The robot's character is a grey boulder, hollow, standing on a wheeled base outdoors. People touch it and lean on it: allow 85 N at 1 m height. Staff lift it off without tools. 60 a year.

x from centre, y forward, z from the ground. It rests on a foam seal at z = 362, on a base 460 wide. The deck offers two keyholes at x = ±192, y = 203, which engage by a 14 mm push forward, and two M6 threads at x = ±68, y = -280. It drops over a frame 308 wide over its side pads at z = 862 (soft foam, to be squeezed by about 2 mm a side), with an aerial up to 962, and over a lid 388 x 208, centred on y = -40, that rises to 370.

It carries an 8 inch display (body 174 x 110, bezel 206 x 138, four screws at 192 x 70) to be looked down on, and a 22 mm stop button within reach. A speaker sits behind its chest at z = 700. Switches lie behind its back between z = 372 and 466, under a flap that holds by magnets. Their panel stands on the deck, 200 wide, and the shell drops over it too; the switch handles reach back to y = -280. Stay under 1.2 m.

A closed, hollow body 700 mm tall suits rotomoulding: one piece, no seam to glue, and a mould that 60 a year can pay for. I use HDPE 4 mm thick, coloured through, so scratches stay grey. It comes to about 4 kg, an easy lift.

The hem turns under into a floor, which stiffens the edge and gives the seal and fasteners a seat. The floor's opening is 396 wide at the lid, 4 mm clear on each side, and long enough for the 14 mm push: as the shell comes down, the opening's rear edge is at y = -284 and passes 4 mm behind the switch handles. Holes of 10 mm take rubber nuts for the keyhole studs, and 6.6 mm ones the rear screws. A push of 85 N at 1 m tilts the shell with 54 N m. From the side that is worst: over the 400 mm from the far stud to the seal, one stud would see at most about 135 N.

The brow is a flat facet tilted 27 degrees from level, with a 176 x 112 opening for the display. The left cheek has a 22.3 mm hole for the stop button, the chest 37 sound holes of 7 mm. The back has a 216 x 94 opening with a finger gap above. All openings are routed or drilled after moulding.

The part in FreeCAD (millimetres):

```python
"""Shell."""

import math

import FreeCAD as App
import Part
from FreeCAD import Vector

SIDES = (1, -1)  # right, left
RIM_Z = 362
END_X = 230
PLAN_X = 236
TAIL = dict(crease=190, radius=20, sag=3, rows=((20, -317, -281, -174), (190, -320, -285, -208), (377, -312, -272, -158)))
NOSE = dict(crease=210, radius=24, sag=1, rows=((20, 260, 255, 196), (170, 270, 264, 228), (377, 254, 231, 180)))
SHELL_ROWS = ((386, 237, 0, -317, 258, 3.9, 9, 0.85), (430, 236, 0, -315, 261, 3.7, 9, 0.5), (480, 229, 0, -308, 251, 3.5, 7, 0.2),
              (540, 213, 0, -289, 228, 3.3, 5, 0), (610, 192, 5, -263, 212, 3.2, 4, 0), (690, 174, 20, -231, 205, 3.1, 3.6, 0),
              (770, 163, 40, -192, 218, 3, 3.6, 0), (850, 157, 59, -140, 239, 3, 3.9, 0), (930, 153, 77, -76, 256, 2.9, 4.5, 0),
              (1000, 149, 96, -10, 270, 2.7, 4.9, 0), (1110, 134, 140, 92, 288, 2.4, 4.9, 0))
SHELL_WALL, SHELL_TUCK, HEM_R, HEM_ANGLE = 4, 5, 8, 72  # the hem turns under in a crisp band
BROW_Y, BROW_Z, BROW_SLOPE, BROW_EDGE = 153, 1018, 27, 22  # middle of the brow facet, its slope and edge radius
BROW = App.Placement(Vector(0, BROW_Y, BROW_Z), App.Rotation(Vector(1, 0, 0), -BROW_SLOPE))
BROW_NORMAL = BROW.Rotation.multVec(Vector(0, 0, 1))
FLAP_HALF = 108
FLAP_Z0 = 372
FLAP_Z1 = 466
FLAP_R = 6
FINGER_HALF, FINGER_H = 56, 12  # finger gap over the flap
THROAT = ((-150, -270), (150, -270), (198, -165), (198, 105), (160, 222), (-160, 222), (-198, 105), (-198, -165))  # opening in the shell's floor
THROAT_R = 30
SHELL_STUDS = [(s * 192, 203) for s in SIDES]
SHELL_BOLTS = [(s * 68, -280) for s in SIDES]
WELL_NUT_D = 10
SCREEN_W, SCREEN_H, SCREEN_R = 176, 112, 6  # cut-out for the display in the brow
SCREEN_BOLTS = [(s * 96, t * 35) for s in SIDES for t in SIDES]
SPEAKER_Z = 700
GRILLE = [(0, 0)] + [(r * math.cos(2 * math.pi * k / n), r * math.sin(2 * math.pi * k / n)) for r, n in ((11, 6), (22, 12), (33, 18)) for k in range(n)]  # sound holes
GRILLE_D = 7
STOP_Z, STOP_HOLE = 945, 22.3  # stop button in the left cheek, IEC 60947-5-1 D22
CLEAR = {3: 3.4, 4: 4.5, 5: 5.5, 6: 6.6, 10: 11}  # clearance holes


def level(z):
    return App.Placement(Vector(0, 0, z), App.Rotation())


def across(y):
    """The upright plane at y, with coordinates x and z; it faces backward."""
    return App.Placement(Vector(0, y, 0), App.Rotation(Vector(1, 0, 0), 90))


def bosses(plane, points, d, height):
    normal = plane.Rotation.multVec(Vector(0, 0, 1))
    return [Part.makeCylinder(d / 2, height, plane.multVec(Vector(x, y, 0)), normal) for x, y in points]


def rounded_prism(plane, points, radius, height):
    """A polygon on the plane, extruded along its normal, with rounded corners."""
    corners = [plane.multVec(Vector(x, y, 0)) for x, y in points]
    normal = plane.Rotation.multVec(Vector(0, 0, 1))
    prism = Part.Face(Part.makePolygon(corners + corners[:1])).extrude(normal * height)
    uprights = [e for e in prism.Edges if abs((e.Vertexes[1].Point - e.Vertexes[0].Point).dot(normal)) > height / 2]
    return prism.makeFillet(radius, uprights)


def row_at(end, z):
    """The row of the base's tail or nose at any height, on the parabola through its three rows."""
    rows = end["rows"]
    weights = [math.prod((z - b[0]) / (a[0] - b[0]) for b in rows if b is not a) for a in rows]
    return [sum(w * r[i] for w, r in zip(weights, rows)) for i in (1, 2, 3)]


def arc_about(centre, radius, start, end):
    """The shorter arc from start to end about a centre."""
    middle = centre + ((start - centre) + (end - centre)).normalize() * radius
    return Part.ArcOfCircle(start, middle, end)


def end_plan(end, z):
    """Plan of the base's tail or nose: a shallow arc across, a rounded crease, and a cheek to the right flank."""
    tip, crease, flank = row_at(end, z)
    way, cx, radius = math.copysign(1, tip), end["crease"], end["radius"]
    corner, foot = Vector(cx, crease, 0), Vector(PLAN_X, flank, 0)
    chord = foot - corner
    out = Vector(-chord.y * way, chord.x * way, 0).normalize()
    front = Part.ArcOfCircle(Vector(-cx, crease, 0), Vector(0, tip, 0), corner)
    side = Part.ArcOfCircle(corner, (corner + foot) * 0.5 + out * end["sag"], foot)

    # the crease's centre lies its radius inside both arcs
    a, b = front.Center, side.Center
    ra, rb = front.Radius - radius, side.Radius - radius
    gap = (b - a).Length
    u = (b - a).normalize()
    along = (ra ** 2 - rb ** 2 + gap ** 2) / (2 * gap)
    aside = math.sqrt(ra ** 2 - along ** 2)
    centre = min((a + u * along + Vector(-u.y, u.x, 0) * (s * aside) for s in SIDES), key=lambda p: (p - corner).Length)
    p = a + (centre - a).normalize() * front.Radius
    q = b + (centre - b).normalize() * side.Radius
    return [Part.ArcOfCircle(Vector(-p.x, p.y, 0), Vector(0, tip, 0), p), arc_about(centre, radius, p, q), arc_about(b, side.Radius, q, foot)]


def count_to(values, limit):
    """How many of the values do not exceed the limit."""
    return sum(v <= limit for v in values)


def even_points(points, count):
    """count + 1 points at even steps along a polyline."""
    run = [0]
    for a, b in zip(points, points[1:]):
        run.append(run[-1] + math.dist(a, b))
    even = []
    for k in range(count + 1):
        s = run[-1] * k / count
        i = min(count_to(run, s), len(run) - 1) - 1
        even.append([a + (b - a) * (s - run[i]) / (run[i + 1] - run[i]) for a, b in zip(points[i], points[i + 1])])
    return even


def rim_points(count):
    """The right half of the base's plan at the rim, from tail to nose."""
    ring = set()
    for end in (TAIL, NOSE):
        for arc in end_plan(end, RIM_Z):
            first, last = arc.FirstParameter, arc.LastParameter
            for k in range(41):
                p = arc.value(first + (last - first) * k / 40)
                if -1e-6 <= p.x <= END_X:
                    ring.add((round(p.x, 3), round(p.y, 3)))
    return even_points(sorted(ring, key=lambda p: math.atan2(p[1], p[0])), count)


def shell_row(z):
    """A row of the shell at any height, on a smooth curve through SHELL_ROWS."""
    rows, last = SHELL_ROWS, len(SHELL_ROWS) - 1
    k = min(max(count_to([r[0] for r in rows], z) - 1, 0), last - 1)
    rate = lambda i, j: (rows[min(i + 1, last)][j] - rows[max(i - 1, 0)][j]) / (rows[min(i + 1, last)][0] - rows[max(i - 1, 0)][0])
    h = rows[k + 1][0] - rows[k][0]
    t = (z - rows[k][0]) / h
    return [(1 + 2 * t) * (1 - t) ** 2 * rows[k][j] + t * (1 - t) ** 2 * h * rate(k, j) + t * t * (3 - 2 * t) * rows[k + 1][j] + t * t * (t - 1) * h * rate(k + 1, j) for j in range(1, 8)]


RING_COUNT = 28
RIM = rim_points(RING_COUNT)
RINGS = {}  # rings already worked out, by height


def shell_ring(z):
    """Points round the shell at height z, anticlockwise from the middle of the back."""
    if z in RINGS:
        return RINGS[z]
    half, mid, back, chest, n_back, n_chest, share = shell_row(z)
    fine, share = [], max(share, 0)
    for k in range(201):
        c, s = math.sin(k * math.pi / 200), -math.cos(k * math.pi / 200)
        n, end = (n_back, back) if s < 0 else (n_chest, chest)
        r = (abs(c) ** n + abs(s) ** n) ** (-1 / n)
        fine.append((half * r * c, mid + (end - mid) * r * abs(s)))
    base = [(x * half / END_X, y * (back / RIM[0][1] if y < 0 else chest / RIM[-1][1])) for x, y in RIM]
    side = [(p[0] + (q[0] - p[0]) * share, p[1] + (q[1] - p[1]) * share) for p, q in zip(even_points(fine, RING_COUNT), base)]
    RINGS[z] = [Vector(x, y, z) for x, y in side] + [Vector(-x, y, z) for x, y in side[-2:0:-1]]
    return RINGS[z]


def shell_point(k, z):
    """The point of meridian k at height z, and the outward normal there."""
    low = 4 * math.floor(z / 4)
    a, b = shell_ring(low), shell_ring(low + 4)
    at = lambda i: a[i % len(a)] + (b[i % len(a)] - a[i % len(a)]) * ((z - low) / 4)
    return at(k), (at(k + 1) - at(k - 1)).cross(b[k] - a[k]).normalize()


def shell_net():
    """Rings of points and normals: up the trunk, and round the brow's edge onto its facet."""
    z0, trunk, crown = SHELL_ROWS[0][0], [], []
    for k in range(len(shell_ring(z0))):
        low, high = 850, SHELL_ROWS[-1][0]
        for _ in range(18):
            z = (low + high) / 2
            p, n = shell_point(k, z)
            low, high = (z, high) if (p - n * BROW_EDGE - BROW.Base).dot(BROW_NORMAL) < -BROW_EDGE else (low, z)
        trunk.append([shell_point(k, z0 + (z - z0) * i / 16) for i in range(17)])
        turn = n.getAngle(BROW_NORMAL)
        ways = [n * (math.sin(turn * (1 - i / 5)) / math.sin(turn)) + BROW_NORMAL * (math.sin(turn * i / 5) / math.sin(turn)) for i in range(6)]
        crown.append([(p + (way - n) * BROW_EDGE, way) for way in ways])
    return list(zip(*trunk)), list(zip(*crown))


NET = shell_net()


def ring_wire(points):
    curve = Part.BSplineCurve()
    curve.interpolate(Points=points, PeriodicFlag=True, Parameters=[float(i) for i in range(len(points) + 1)])
    return Part.Wire([curve.toShape()])


def shell_body(inset=0.0):
    """The shell as a solid, inset from its skin: a round, tucked-in hem, the lofted trunk, and the brow facet with its round edge."""
    trunk, crown = ([[p - n * inset for p, n in ring] for ring in rings] for rings in NET)
    crown[-1] = [p - BROW_NORMAL * ((p - BROW.Base).dot(BROW_NORMAL) + inset) for p in crown[-1]]
    centres = []
    for p, n in NET[0][0]:
        out = Vector(n.x, n.y, 0).normalize()
        centres.append((Vector(p.x, p.y, RIM_Z + HEM_R) - out * (SHELL_TUCK + HEM_R), out))
    hem = [[c + (out * math.sin(a) - Vector(0, 0, math.cos(a))) * (HEM_R - inset) for c, out in centres] for a in (math.radians(HEM_ANGLE * k / 4) for k in range(5))]
    hem, trunk, crown = ([ring_wire(ring) for ring in rings] for rings in (hem, trunk, crown))
    bands = [Part.makeLoft(hem, False, False, False, 8), Part.makeLoft([hem[-1], trunk[0]], False, True, False, 8),
             Part.makeLoft(trunk, False, False, False, 8), Part.makeLoft(crown, False, False, False, 8)]
    skin = Part.makeCompound([Part.Face(hem[0]), *[face for band in bands for face in band.Faces], Part.Face(crown[-1])])
    skin.sewShape()
    solid = Part.makeSolid(skin.Shells[0])
    if not solid.isValid():
        solid.fix(1e-7, 1e-7, 1e-3)
    return solid


def cheek():
    """The seat of the stop button, where the left cheek is widest."""
    (half, mid), above = shell_row(STOP_Z)[:2], shell_row(STOP_Z + 1)[0]
    return App.Placement(Vector(-half, mid, STOP_Z), App.Rotation(Vector(0, 0, 1), Vector(-1, 0, half - above)))


def flap_opening(y, depth):
    """The opening for the flap, with the finger gap over it."""
    half = ((FLAP_HALF, FLAP_Z0), (FLAP_HALF, FLAP_Z1), (FINGER_HALF + FINGER_H, FLAP_Z1), (FINGER_HALF - FINGER_H, FLAP_Z1 + FINGER_H))
    return rounded_prism(across(y), [*half, *[(-x, z) for x, z in half[::-1]]], FLAP_R, depth)


def screen_opening(reach):
    """The opening for the display, as it is routed from above."""
    lean = math.radians(BROW_SLOPE)
    y = BROW_Y - SHELL_WALL * math.sin(lean) / 2
    w, h = SCREEN_W / 2, round(SCREEN_H * math.cos(lean) + SHELL_WALL * math.sin(lean)) / 2
    return rounded_prism(level(BROW_Z - reach), [(-w, y - h), (w, y - h), (w, y + h), (-w, y + h)], SCREEN_R, 2 * reach)


openings = [rounded_prism(level(RIM_Z - 5), THROAT, THROAT_R, 20)]
openings += bosses(level(RIM_Z - 5), SHELL_STUDS, WELL_NUT_D, 15)
openings += bosses(level(RIM_Z - 5), SHELL_BOLTS, CLEAR[6], 15)
openings.append(flap_opening(-290, 45))
openings.append(screen_opening(40))
openings += bosses(BROW * level(-10), SCREEN_BOLTS, CLEAR[4], 15)
openings += bosses(across(230), [(x, SPEAKER_Z + z) for x, z in GRILLE], GRILLE_D, 50)
openings += bosses(cheek() * level(-15), [(0, 0)], STOP_HOLE, 30)

shell = shell_body().cut(shell_body(SHELL_WALL))
shell = shell.cut(openings)

result = shell
Part.show(result)
```
